A forward laser scanner on an orchard vehicle is blinded by glare, so its beam is to leave through a 28 mm slot between two shades; this part is the lower one, two a year. It lies on the scanner's flat top, and from the scanner's axis there are M4 threads at 42 mm to each side and 43 mm behind, a round hood of 88 mm that rises through the part, and two spacer blocks 130 mm behind and 85 mm to each side, each with M4 screws 24 mm either side of its middle. A yoke 90 mm wide is screwed to the scanner's back below the part, and at the part's height it stands 87 to 140 mm behind the axis. The head tilts 16 degrees each way about a pivot 145 mm behind the axis and 52 mm above the scanner's top, and a fixed bar stands 165 mm behind. The scanner is blind in the quarter behind it; sun, rain and twigs are to be expected.

Glare from below must not reach the hood, and the disc's reach sets the angle. At 390 mm across it extends 151 mm beyond the hood. With a 28 mm slot, light from the front that is steeper than atan(28 / 151), about 10.5 degrees, is cut off.

The part is flat, so I cut it by laser from 3 mm 5052-H32 sheet. It is light enough for two M4 screws to hold it on the scanner, and it carries the spacer blocks. White powder coat keeps it cool in the sun.

The 90 mm centre hole clears the hood by 1 mm all round. Behind, the disc is cut straight at 140 mm, which leaves 25 mm to the fixed bar when level and room to tilt. A notch 96 mm wide runs in from there to 56 mm behind the axis and passes the yoke with 3 mm on each side. Its corners are rounded to 6 mm. Six 4.5 mm holes match the scanner and the blocks.

The model, in FreeCAD:

```python
"""Lower shield."""

import math

import FreeCAD as App
import Part
from FreeCAD import Vector

CLEAR = {3: 3.4, 4: 4.5, 5: 5.5, 6: 6.6, 8: 9, 10: 11, 12: 13}
NAV_HOOD = 88
NAV_TOP_FIX = [(-42, 43), (42, 43)]
SHIELD_D = 390
SHIELD_T = 3
SHIELD_BACK = 140
SHIELD_NOTCH = (96, 84)
SHIELD_WALL_AT = (85, 130)
SHIELD_WALL_FIX = 24


def holes(shape, d, z0, z1, points=((0, 0),)):
    return shape.cut([Part.makeCylinder(d / 2, z1 - z0, Vector(x, y, z0)) for x, y in points])


def corners(x, y, centre=(0, 0)):
    return sorted({(centre[0] + i * x, centre[1] + j * y) for i in (-1, 1) for j in (-1, 1)})


BOTH = (-1, 1)
WALL_SCREWS = [point for s in BOTH for point in corners(SHIELD_WALL_FIX, 0, (s * SHIELD_WALL_AT[0], SHIELD_WALL_AT[1]))]


def shield_disc():
    r = SHIELD_D / 2
    x = math.sqrt(r**2 - SHIELD_BACK**2)
    notch_x = SHIELD_NOTCH[0] / 2
    notch_y = SHIELD_BACK - SHIELD_NOTCH[1]
    left = Vector(-x, SHIELD_BACK, 0)
    right = Vector(x, SHIELD_BACK, 0)
    rim = Part.Arc(left, Vector(0, -r, 0), right).toShape()
    back = Part.makePolygon([
        right,
        Vector(notch_x, SHIELD_BACK, 0),
        Vector(notch_x, notch_y, 0),
        Vector(-notch_x, notch_y, 0),
        Vector(-notch_x, SHIELD_BACK, 0),
        left,
    ])
    outline = Part.Face(Part.Wire([rim] + back.Edges))
    shape = outline.extrude(Vector(0, 0, SHIELD_T))
    upright = [e for e in shape.Edges if abs(e.CenterOfMass.z - SHIELD_T / 2) < 1e-4]
    shape = shape.makeFillet(6, upright)
    shape = holes(shape, NAV_HOOD + 2, 0, SHIELD_T)
    return holes(shape, CLEAR[4], 0, SHIELD_T, WALL_SCREWS)


disc = shield_disc()
disc = holes(disc, CLEAR[4], 0, SHIELD_T, NAV_TOP_FIX)

result = disc
Part.show(result)
```
